The clamping cone of a milling spindle is screwed onto a drawbar, and its position on the thread is set at assembly. Something inside the cone must then hold that setting.

- Cone: thread M12x1.25, 31.5 mm deep from its rear face. The drawbar fills the rear 18 mm, or up to 20 mm after setting.
- The drawbar's end is flat, 10.4 mm across, with a 5 mm air bore.
- Once the cone is on the drawbar, the only access is from the front, through a 7 mm bore in the cone.
- Cleaning air at 6 bar flows from the drawbar through the cone, and mustn't be throttled here.
- Knocking out a tool holder can push up to 12 kN from drawbar to cone through this part.
- It turns at 14,000 rpm, and must stay tight.
- Make 300 a year.

A hollow screw in the cone's own thread does the job. Tightened against the drawbar's end, it takes up the play of both threads and jams them.

At the deepest setting, 31.5 − 20 = 11.5 mm of thread is left. The screw is 10 mm long, so it fits at every setting; one of 12 mm wouldn't.

Its 5 mm hexagon runs right through and is both key socket and air passage. It measures 5.8 mm over the corners, so the key passes the cone's 7 mm bore. Its opening is 22 mm² against 19.6 mm² in the drawbar, so it isn't the narrowest place.

The end face keeps about 63 mm² round the hexagon. 12 kN makes 12,000/63 = 190 MPa there, which asks for a strong steel: 42CrMo4, turned, with the hexagon broached. Chamfers of 0.8 mm at both ends start the thread.

The model, in build123d:

```python
"""Cone lock. Hollow screw that jams against the drawbar's end; its key goes in through the cone.

Z runs rearward from the spindle's tool face. The cone's rear face is at 84, and the drawbar's end, 18 mm inside it, at 66.
"""

from math import radians, tan
from build123d import *

CONE_SEAT_Z = 84
STUD_L = 18
LOCK_L = 10
LOCK_KEY = 5
BAR_Z = CONE_SEAT_Z - STUD_L
LOCK = ([(6, BAR_Z - LOCK_L, 0.8), (6, BAR_Z, 0.8)], [(LOCK_KEY / 2, BAR_Z - LOCK_L), (LOCK_KEY / 2, BAR_Z)])


def places(holes, sink=0):
    """Each mouth of a pattern, with Z pointing out of the metal."""
    out = {"front": Rot(180, 0, 0), "rear": Rot(0, 0, 0), "rim": Rot(0, 90, 0)}[holes.way]
    return [Rot(0, 0, a) * Pos(holes.r, holes.aside, holes.z) * Rot(0, holes.lean, 0) * out * Pos(0, 0, -sink) for a in holes.angles]


def turned(section, grooves=(), patterns=None):
    """Revolves a section with its grooves, then cuts its holes."""
    points = section[0] + section[1][::-1]
    with BuildPart() as part:
        with BuildSketch(Plane.XZ) as half:
            with BuildLine():
                Polyline([p[:2] for p in points], close=True)
            make_face()
            for r, z, size in (p for p in points if len(p) == 3):
                corner = half.vertices().sort_by_distance((r, z))[0]
                chamfer(corner, size) if size > 0 else fillet(corner, -size)
            for g in grooves:
                over = 0.1 if g.mouth > g.floor else -0.1
                with Locations(((g.floor + g.mouth + over) / 2, g.z + g.width / 2)):
                    Rectangle(abs(g.mouth + over - g.floor), g.width, mode=Mode.SUBTRACT)
        revolve(axis=Axis.Z)
        drill(patterns or {})
    return part.part


def drill(patterns):
    """Cuts hole patterns in the part that is being built; blind holes end in the drill's point."""
    down = (Align.CENTER, Align.CENTER, Align.MAX)
    for holes in patterns.values():
        with BuildPart(mode=Mode.PRIVATE) as tool:
            Cylinder(holes.d / 2, holes.depth, align=down)
            with Locations((0, 0, -holes.depth)):
                Cone(0, holes.d / 2, holes.d / 2 * tan(radians(31)), align=down)
            for step in filter(None, (holes.thread, holes.bore)):
                Cylinder(step[0] / 2, step[-1], align=down)
        with Locations(*places(holes)):
            add(tool.part, mode=Mode.SUBTRACT)


with BuildPart() as part:
    add(turned(LOCK))
    with BuildSketch(Plane.XY.offset(BAR_Z)):
        RegularPolygon(LOCK_KEY / 2 + 0.02, 6, major_radius=False)
    extrude(amount=-LOCK_L, mode=Mode.SUBTRACT)

result = part.part
```
